- 12 a year: one at each corner of a rover's frame, half of them at left-handed corners and half at right-handed ones.
- Job: stand under the frame's corner and back up the steel plate that carries a wheel's steering bearings.
- Datum: the top end, which butts against the frame's underside.
- Outer face: a 12 mm plate, 40 wide at its narrowest, held by M8 screws 20, 115, 165, 324, 360 and 433 mm down. The one at 324 also carries a sensor's bracket.
- Inner face: a motor driver on M5 screws 358 and 436 mm down, and a 45 degree brace whose 10 mm pin enters 27 mm deep at 171.7 mm.
- Side toward the machine's middle: a second brace, with the same pin at 186.7 mm; an M8 screw 14 mm above each pin clamps its brace. This side changes with the corner's hand. Corner brackets take M8 screws in the side opposite it, 140 and 360 mm down, and in the inner face, 20 mm down.
- Load: 515 N sideways at the ground, 1140 mm below the datum.
- Outdoors, in mud and dew.

All four faces take screws at many heights, so a 40 x 40 slot profile in 6063-T6 saves drilling and tapping nearly all of them: slot nuts slide to where the plate, the driver and the braces need them. It is sawn to 450 mm, which covers the lowest screw at 436.

The side load turns about the top end, and the brace resists it 187 mm down: 515 x 1140 / 187 = 3.1 kN, which also pulls along the slot. Friction alone shouldn't hold a leg, so each brace's pin gets a 10 mm hole, 29 mm deep.

The two pins cross inside the post. Their heights differ by 15 mm, which leaves 5 mm of metal between the holes.

I drill the 186.7 mm hole from both sides, so it runs right through. Its far mouth stays empty, but the same post then fits either hand of corner. The ends have a 0.3 mm edge break.

CAD program (FreeCAD, mm):

```python
"""Leg post. Its top end lies on z = 0 and z runs down the post; +y is the inner face."""

import math
import FreeCAD as App
import Part
from FreeCAD import Vector

PROFILE = 40
HALF = PROFILE / 2
PROFILE_R = 3
SLOT, LIP, SLOT_DEEP, SLOT_WIDE, SLOT_FLOOR = 8.1, 4.5, 12.2, 20, 12
CORE = 6.8  # tapping size for M8
VOID, PROFILE_WALL = 5.5, 2
EDGE_BREAK = 0.3  # on the open edges of pieces that are too long for the tumbler
POST = 450
END_BRACE_LEG, SIDE_BRACE_LEG = 215, 200  # the brace toward the machine's middle and the one on the inner face
END_BRACE, SIDE_BRACE = (leg - HALF * math.sqrt(2) for leg in (END_BRACE_LEG, SIDE_BRACE_LEG))  # from the corner to the middle of each mitre
PIN_HOLE = 29
SPRING_PIN_D = 10  # nominal diameter: that of the drilled hole


def t_slot(length):
    """The slot on the +y side, as a solid along z."""
    floor, under = HALF - SLOT_DEEP, HALF - LIP
    side = [(SLOT / 2, HALF + 1), (SLOT / 2, under), (SLOT_WIDE / 2, under), (SLOT_WIDE / 2, floor + (SLOT_WIDE - SLOT_FLOOR) / 2), (SLOT_FLOOR / 2, floor)]
    points = [Vector(x, y, 0) for x, y in side + [(-x, y) for x, y in side[::-1]]]
    return Part.Face(Part.makePolygon(points + points[:1])).extrude(Vector(0, 0, length))


def profile(length):
    """A sawn length along z."""
    bar = Part.makeBox(PROFILE, PROFILE, length, Vector(-HALF, -HALF, 0))
    upright = [e for e in bar.Edges if abs(e.CenterOfMass.z - length / 2) < 1e-3]
    bar = bar.makeFillet(PROFILE_R, upright)

    slot = t_slot(length)
    hollows = [slot.rotated(Vector(0, 0, 0), Vector(0, 0, 1), angle) for angle in (0, 90, 180, 270)]
    hollows.append(Part.makeCylinder(CORE / 2, length))
    corners = PROFILE - 2 * PROFILE_WALL - VOID
    for x in (-corners / 2, corners / 2):
        for y in (-corners / 2, corners / 2):
            hollows.append(Part.makeBox(VOID, VOID, length, Vector(x - VOID / 2, y - VOID / 2, 0)))
    return bar.cut(hollows)


# one post serves every corner
# the pin holes from the two x faces meet, so they are one hole right through
POST_PINS = [
    Part.makeCylinder(SPRING_PIN_D / 2, PROFILE + 2, Vector(-HALF - 1, 0, END_BRACE), Vector(1, 0, 0)),
    Part.makeCylinder(SPRING_PIN_D / 2, PIN_HOLE, Vector(0, HALF, SIDE_BRACE), Vector(0, -1, 0)),
]
sawn = profile(POST).cut(POST_PINS).removeSplitter().Solids[0]

ends = [e for e in sawn.Edges if abs(e.CenterOfMass.z) < 1e-3 or abs(e.CenterOfMass.z - POST) < 1e-3]
result = sawn.makeChamfer(EDGE_BREAK, ends)
Part.show(result)
```
